The simulator's roof rests on pairs of upright lattice trusses, cut from 10 mm aluminium plate. Near each end of the main pair something must hold the two at their distance and stop them from leaning over together. Two a year.

Zero is midway between the trusses, level with their feet, on the line where their top edge begins to slope down toward the end. Their inner faces are at 260 mm to either side. On that line each truss has a solid upright, from 35 mm behind zero to 30 mm ahead of it. A flange reaches 35 mm to each side of a truss's middle plane, with its underside at 335 mm. Ahead of zero it follows the slope, which falls 225 mm over a length of 260 mm.

Equipment and trusses push sideways with up to 500 N at this end when the cabin is accelerated. The roof is welded and painted.

A tie that only pulled and pushed could be thin. The leaning is what sizes it: the joints at its ends have to stay square.

A round tube, 45 × 4 mm in 6061-T6, is equally stiff in every direction and welds all round. It is sawn square to 520 mm, so it fits between the flat faces without notching.

It sits at 245 mm, as high on the trusses as welding allows, because the higher it is, the better it resists leaning. At 290 mm its top would be 22 mm below the level part of the flange, but ahead of zero the slope would come within 11.5 mm of the tube. A MIG nozzle is some 20 mm wide and wouldn't get in there, so the tie couldn't be welded all round. The flange also overhangs the joint by 30 mm, so a nozzle held at 45° needs 30 + 14 = 44 mm between tube and flange. At 245 mm the flange stays more than 45 mm away. On the solid upright it keeps at least 7 mm of plate beside it for the weld.

If its two joints took all of the 500 N, each would see about 61 N m at 245 mm. On a section modulus of 4,860 mm³ that is 13 MPa. Buckling is no concern over so short a length.

The model, in FreeCAD:

```python
"""Roof tie, drawn along x from the middle of one end.

In place, x runs across the trusses, and that end lies 260 mm to one side of the brief's zero and 245 mm above it.
The points in ROOF_TIE count from the tip of the trusses, 260 mm ahead of that zero.
"""

import FreeCAD as App
import Part
from FreeCAD import Vector

X = Vector(1, 0, 0)
SIDES = (1, -1)

PLATE = 10
BRACE_TUBE = (45, 4)  # outside diameter, wall
TRUSS_HALF = 265
TRUSS_H = 335
TRUSS_NOSE = 260
ROOF_TIE = [Vector(-TRUSS_NOSE, side * (PLATE / 2 - TRUSS_HALF), TRUSS_H - 90) for side in SIDES]  # leaves a welding nozzle 45 under the sloping flange


def sawn(section, p, q):
    """A length of stock along x."""
    w, wall = section
    length = (q - p).Length
    outside = Part.makeCylinder(w / 2, length, Vector(0, 0, 0), X)
    bore = Part.makeCylinder(w / 2 - wall, length, Vector(0, 0, 0), X)
    return outside.cut(bore)


result = sawn(BRACE_TUBE, *ROOF_TIE)
Part.show(result)
```
